Our outrunner has no propeller shaft. Please design what goes between its bell and the propeller; we build 40 aircraft a year.

Datum: the bell's flat seat, 21 across. In its middle is a 5 mm pilot, 4 high. Round it are four M2.5 threads at radius 7.5, for socket-head screws with 4.5 mm heads.

The propeller's hub is 29 across and 9 thick, with a 6 mm bore. Its near face must sit 22.5 from the seat, to clear a cowl. The spinner nut behind it has a left-hand M6 thread, 8.5 deep.

It turns at up to 10,500 rpm, with 0.6 N m at most, and the motor also brakes. Thrust is 24 N, toward the motor. Anything that runs out of true will shake the camera.

At 10,500 rpm concentricity matters most, so this is a turned part. The foot, its 5.02 bore for the motor's pilot and the near flange are turned from bar; the stud is then turned with them held in soft jaws. Aluminium 6061-T6 is light and strong enough.

The shape is a spool. A 22 mm foot, 2 thick, lies on the bell, and a 22 mm flange, 3 thick, backs the propeller at 22.5. The neck between them is 9, which leaves room beside it for the screw heads. With the pilot's bore inside it, 0.6 N m gives only about 5 MPa.

Four screws through the foot carry the torque both ways, so braking cannot unscrew anything there. They go in through 4.8 holes in the flange, just over their heads.

The 6 mm stud fits the propeller's bore and stands 7 beyond the hub. That is less than the nut's 8.5 of thread, so the nut clamps the hub before it bottoms.

CAD program (CadQuery, mm):

```python
"""Prop adapter. z = 0 seats on the motor's bell, whose pilot centres it; four screws carry the torque either way."""

import math
import cadquery as cq

FIREWALL_X = 705
FIREWALL_T = 3
MOTOR_H = 30
MOTOR_SEAT_H = 2
ADAPTER_D, ADAPTER_FLANGE, ADAPTER_FLANGE_T, ADAPTER_FOOT_T, ADAPTER_BORE = 9, 22, 3, 2, (5.02, 6)
ADAPTER_SCREWS = 7.5
ADAPTER_CLEAR = 2.7
ADAPTER_ACCESS = 4.8
PROP_STUD = 6
PROP_THREAD_L = 7
EDGE = 0.4
PROP_X = 767
PROP_HUB_L = 9


def tan(degrees):
    return math.tan(math.radians(degrees))


ADAPTER_L = PROP_X - PROP_HUB_L / 2 - (FIREWALL_X + FIREWALL_T + MOTOR_H + MOTOR_SEAT_H)

neck, hub, r = ADAPTER_L - ADAPTER_FLANGE_T, ADAPTER_L + PROP_HUB_L, ADAPTER_FLANGE / 2
tip, (pilot, deep) = hub + PROP_THREAD_L, ADAPTER_BORE
adapter = (
    cq.Workplane("XZ")
    .polyline([(pilot / 2 + EDGE, 0), (r - EDGE, 0), (r, EDGE), (r, ADAPTER_FOOT_T), (ADAPTER_D / 2, ADAPTER_FOOT_T), (ADAPTER_D / 2, neck),
               (r, neck), (r, ADAPTER_L - EDGE), (r - EDGE, ADAPTER_L), (PROP_STUD / 2, ADAPTER_L), (PROP_STUD / 2, tip - 2 * EDGE),
               (PROP_STUD / 2 - 2 * EDGE, tip), (0, tip), (0, deep + pilot / 2 / tan(59)), (pilot / 2, deep), (pilot / 2, EDGE)])
    .close()
    .revolve(360, (0, 0, 0), (0, 1, 0))
)
for z, d, t in ((0, ADAPTER_CLEAR, ADAPTER_FOOT_T), (neck, ADAPTER_ACCESS, ADAPTER_FLANGE_T)):
    holes = cq.Workplane("XY").workplane(offset=z).polarArray(ADAPTER_SCREWS, 0, 360, 4).circle(d / 2).extrude(t)
    adapter = adapter.cut(holes)

result = adapter
```
